Twelve springs press a lined disc against this fixed plate with 650 N in a motor's holding brake, and the plate takes half of the 23 N m held. The lining runs from 74 to 86 mm diameter, and a hub 51.9 mm across turns through the middle. Three M4 screws in 7 mm spacers support the plate at 47.5 mm radius, at 0, 120 and 240°, inside a housing bore of 106.6 mm. Make 3,000 a year for a dry, closed space near 100 °C.

What matters is a flat, wear-resistant face that doesn't yield between three supports. C45 plate is laser-cut, ground on both faces, tumbled and zinc plated against rust. One face is then ground bare, to 2.8 mm overall, and goes toward the lining: soft zinc there would rub off into the lining and change its grip. In a dry, closed space that face can stay bare.

The bore is 58 mm, 3 mm clear of the hub all round. The outside is 104 mm, which leaves 1.3 mm to the housing and metal outside the 4.5 mm screw holes. Making the ring wider than the lining on both sides adds stiffness without taking length.

Treated as a beam 84 mm long between screws, each third carries 217 N. The moment is 217 × 84 / 12 = 1,520 N mm, which gives about 63 MPa at a hole. The torque adds only 11.5 / 0.0475 / 3 = 81 N at each screw.

The model, in build123d:

```python
"""Brake plate."""

import math
from build123d import *

CLEAR = {2.5: 2.9, 3: 3.4, 4: 4.5, 6: 6.6}
BRAKE_D = 104
BRAKE_PLATE_T, BRAKE_PLATE_BORE = 2.8, 58
SPACER_R = 47.5
SPACER_ANGLES = (0, 120, 240)


def polar(r, angle):
    return (r * math.cos(math.radians(angle)), r * math.sin(math.radians(angle)))


def ring_of(r, angles):
    return [polar(r, a) for a in angles]


def disc(d, z=0, at=(0, 0), bore=0):
    with BuildSketch(Plane.XY.offset(z)) as sketch:
        with Locations(*(at if isinstance(at, list) else [at])):
            Circle(d / 2)
            if bore:
                Circle(bore / 2, mode=Mode.SUBTRACT)
    return sketch.sketch


SPACERS = ring_of(SPACER_R, SPACER_ANGLES)

with BuildPart() as plate:
    extrude(disc(BRAKE_D, bore=BRAKE_PLATE_BORE), BRAKE_PLATE_T)
    extrude(disc(CLEAR[4], 0, SPACERS), BRAKE_PLATE_T, mode=Mode.SUBTRACT)

result = plate.part
```
